A sweeping roller, 250 mm in diameter, hangs in a swinging frame, and this is the frame's side member at the end where the worn roller is drawn out endwise; the roller's bearing sits in a separate plate that two M6 hand knobs hold to the member. From the frame's pivot, where a hub with a 30 mm spigot is joined on, the roller's axis is 218 mm back and 35 down, the knobs 81 and 355 back and 20 up, and a 12 mm pin for a 150 N balance spring 128 back and 126 up. Two cross bars, 36 mm high, join its inner face with their upper edges 86 back, 44 down, and 346 back, 60 down. The floor is 160 mm below the pivot, and wear lets the frame swing 7° lower; 300 are needed a year.

The roller has to leave through the arm, so the arm is built round a window. Its radius is 128 mm, which gives the bristles 3 mm all round, and it is open at the bottom. The bearing plate fills it in use and is centred by its edge.

What remains is a bridge over the roller, 27 mm deep and 6 mm thick. Even with 150 N at the far knob, 137 mm from the middle, it sees 20.6 N m over 729 mm³, or 28 MPa.

The front of the arm runs up to a crest round the spring's pin, with about 12 mm of steel above the hole. The feet end 108 mm below the pivot. Swung 7° lower, the rear one still clears the floor by about 10 mm.

It is laser-cut from S235 plate. Six millimetres holds six turns of the knobs' threads. Hands pass through the window, so its edges are chamfered on both faces before the arm is welded and coated. The chamfer is 0.3 mm and isn't drawn, so the order must state it.

The part in build123d (millimetres):

```python
"""Idler arm. x: outward from the middle of the plate, y: back, z: up from the floor; the frame's pivot is at y = -618, z = 160."""

import math
from build123d import *

ROLLER_D = 250
ROLLER_AT = (-400, 125)
ROLLER_PIVOT = (-618, 160)
ARM_T = 6
ROLLER_PULL = (-490, 286)
BELT_C = 239
BELT_SLOPE = 41
ROLLER_MOTOR_AT = (ROLLER_AT[0] - BELT_C * math.cos(math.radians(BELT_SLOPE)), ROLLER_AT[1] + BELT_C * math.sin(math.radians(BELT_SLOPE)))
ROLLER_MOTOR_PCD = 70
GUARD_POSTS = [(-505, 216), (-332, 200), (-305, 150)]
ARM_HUB = (40, 30, 30)
SIDE_FLAP_AT = (-403, 86)
ARM_FOOT = 52
SIDE_FLAP_PITCH = {"idler": (-100, 100), "drive": (-145, 145)}  # screws of rubber side flaps, whose holes aren't in this arm
SIDE_FLAP_SCREWS = {end: [(SIDE_FLAP_AT[0] + y, SIDE_FLAP_AT[1]) for y in pitch] for end, pitch in SIDE_FLAP_PITCH.items()}
IDLER_R = ROLLER_D / 2 + 3
IDLER_GATE = 232
BRIDGE_Z, BRIDGE_HALF = 180, 137
IDLER_KNOBS = [(ROLLER_AT[0] + end * BRIDGE_HALF, BRIDGE_Z) for end in (-1, 1)]
UNDER = (Align.CENTER, Align.CENTER, Align.MAX)
CLEAR = {3: 3.4, 4: 4.5, 5: 5.5, 6: 6.6, 8: 9, 10: 11}  # clearance holes; a tapped hole is drawn at its thread's size


def sin(angle):
    return math.sin(math.radians(angle))


def cos(angle):
    return math.cos(math.radians(angle))


def tan(angle):
    return math.tan(math.radians(angle))


def ring_of(diameter, count, start=0, centre=(0, 0)):
    """Points on a pitch circle."""
    return [(centre[0] + diameter / 2 * cos(start + 360 * k / count), centre[1] + diameter / 2 * sin(start + 360 * k / count)) for k in range(count)]


def outline(*corners):
    """A flat shape through corners (u, v), or (u, v, radius) where they are rounded."""
    points, turns = [Vector(*c[:2]) for c in corners], []
    for k, point in enumerate(points):
        back, on = (points[k - 1] - point).normalized(), (points[(k + 1) % len(points)] - point).normalized()
        half, radius = back.get_angle(on) / 2, corners[k][2] if len(corners[k]) > 2 else 0
        reach, bulge = radius / tan(half), radius / sin(half) - radius
        turns.append([point + back * reach, point + (back + on).normalized() * bulge, point + on * reach] if radius else [point])
    with BuildSketch() as sketch:
        with BuildLine():
            for k, turn in enumerate(turns):
                Line(turns[k - 1][-1], turn[0])
                if len(turn) > 1:
                    ThreePointArc(*turn)
        make_face()
    return sketch.sketch


def holes(diameter, points, plane=Plane.XY, depth=None):
    """Holes in the part being built, square to the plane: right through, or so deep below it."""
    with Locations(*[plane * Pos(*p) for p in points]):
        Cylinder(diameter / 2, depth or 4000, align=UNDER if depth else Align.CENTER, mode=Mode.SUBTRACT)


PIN_HOLE = 12.2


def bearing_holes(end):
    """For a roller bearing's housing and the side flap, in the plate being built."""
    holes(41, [ROLLER_AT], Plane.YZ)
    holes(CLEAR[6], ring_of(60, 3, 90, ROLLER_AT), Plane.YZ)
    holes(5, SIDE_FLAP_SCREWS[end], Plane.YZ)


def idler_window(inset):
    with BuildSketch() as window:
        with Locations(ROLLER_AT):
            Circle(IDLER_R - inset)
            Rectangle(IDLER_GATE - 2 * inset, IDLER_R, align=(Align.CENTER, Align.MAX))
    return window.sketch


drive = False

(y, z), (my, mz), top = ROLLER_PIVOT, ROLLER_MOTOR_AT, 272 if drive else 280
crest = [(-545, mz + 58, 40), (my - 62, mz + 58, 50), (my - 62, z + 50)] if drive else [(-508, 304, 20), (y - 24, z + 24, 20)]
edge = outline((y - 24, z - 24, 20), (-552, ARM_FOOT, 10), (-266, ARM_FOOT, 10), (-248, 70, 10), (-248, top, 40), (-474, top, 8), (-474, 304, 15), *crest)
with BuildPart() as arm:
    extrude(Plane.YZ * edge, amount=ARM_T / 2, both=True)
    holes(ARM_HUB[1] + 0.2, [ROLLER_PIVOT], Plane.YZ)
    holes(PIN_HOLE, [ROLLER_PULL], Plane.YZ)
    if drive:
        bearing_holes("drive")
        with BuildSketch(Plane.YZ):  # slots to tension the belt
            with Locations(Pos(*ROLLER_MOTOR_AT) * Rot(0, 0, -BELT_SLOPE)):
                SlotCenterToCenter(6, 40.4)
                with Locations(*ring_of(ROLLER_MOTOR_PCD, 4, 45)):
                    SlotCenterToCenter(6, CLEAR[6])
        extrude(amount=ARM_T, both=True, mode=Mode.SUBTRACT)
        holes(6, GUARD_POSTS, Plane.YZ)
    else:
        extrude(Plane.YZ * idler_window(0), amount=ARM_T, both=True, mode=Mode.SUBTRACT)
        holes(6, IDLER_KNOBS, Plane.YZ)

result = arm.part
```
